Design the cover that shuts the floor opening of a cleaning robot from below and carries its electrics. Positions are in mm from the opening's middle, x forward.

- Opening: 260 x 226, corner radius 6.
- Sixteen M4 threads surround it, at x 0, ±69.5, ±139 and y 0, ±61, ±122 (the outer ring of that grid). They end 3 mm below the floor and run through into the box. A foam seal fills that gap.
- On top, all with M3 fixings: four motor drivers, ears 84 apart along x, centred at x -20 and 82, y ±31; a circuit board, holes 102 x 80, centred at (-20, 0); eight blocks, ears 44 apart along x, centred at x -102, y -100, -75, -50, -22, 12, 46, 75, 100.
- Electrics weigh 1 kg; shocks reach 5 g.
- Driver heat must reach the air below.
- Glass is 30 mm under the floor, with 15 mm clamps on it.
- IP65; 200 a year.

One flat plate can seal, carry and cool, so I use 3 mm aluminium 5052-H32, laser-cut and powder coated, with the drivers' seats left bare for heat.

It measures 296 x 262 mm and so laps the opening by 18 mm all round, which gives the foam a continuous seat. Sixteen 4.5 mm holes match the threads. As these are open to the box, their screws must be sealing ones, with an O-ring under the head. The 28 holes of 3 mm inside the opening take self-clinching M3 studs, whose heads lie flush underneath.

At 5 g the electrics push with about 50 N. Taken at the middle of a 244 mm span, that bends the plate 0.3 mm, so it needs no folded edge. Its underside is 6 mm below the floor, 24 mm above the glass. The corners have a 12 mm radius.

The model, in build123d:

```python
"""Tray. Shuts the floor from below. It carries the electrics, and gives the drivers' heat to the shaded air under the robot.
x = 0 is the robot's middle, 154 behind the opening's middle; z = 0 is the tray's underside."""

from itertools import product as pairs
from build123d import *

BELLY_X = 154
BELLY = (260, 226)
TRAY_T = 3
TRAY_LAP = 18
TRAY = (BELLY[0] + 2 * TRAY_LAP, BELLY[1] + 2 * TRAY_LAP, 12)
TRAY_SCREWS = [(a * (BELLY[0] + TRAY_LAP) / 4, b * (BELLY[1] + TRAY_LAP) / 4) for a, b in pairs(range(-2, 3), repeat=2) if 2 in (abs(a), abs(b))]  # from the tray's middle
DRIVER_HOLE = 42
DRIVER_X = (134, 236)
DRIVER_Y = 31
UNIT_X, UNIT_HOLE = 52, 22
UNIT_Y = {"fuse": 46, "contactor": 12, "plus": -22, "minus": -50}
OUTLET_Y = {"right track": -100, "left track": 100, "front brush": -75, "rear brush": 75}  # a keyed socket for each motor
BOARD_X = 134
BOARD_HOLES = list(pairs((-51, 51), (-40, 40)))
CLEAR = {3: 3.4, 4: 4.5, 5: 5.5, 6: 6.6}
DRIVERS = list(pairs(DRIVER_X, (-DRIVER_Y, DRIVER_Y)))  # right track, left track, front brush, rear brush
UNIT_STUDS = [(x + s * DRIVER_HOLE, y) for x, y in DRIVERS for s in (-1, 1)] + [(UNIT_X + s * UNIT_HOLE, y) for y in {**UNIT_Y, **OUTLET_Y}.values() for s in (-1, 1)]
BOARD_STUDS = [(BOARD_X + x, y) for x, y in BOARD_HOLES]

with BuildPart() as tray:
    with BuildSketch():
        with Locations((BELLY_X, 0)):
            RectangleRounded(*TRAY)
    extrude(amount=TRAY_T)
    with Locations(*[(BELLY_X + x, y) for x, y in TRAY_SCREWS]):
        Hole(CLEAR[4] / 2)
    with Locations(*UNIT_STUDS, *BOARD_STUDS):
        Hole(1.5)

result = tray.part
```
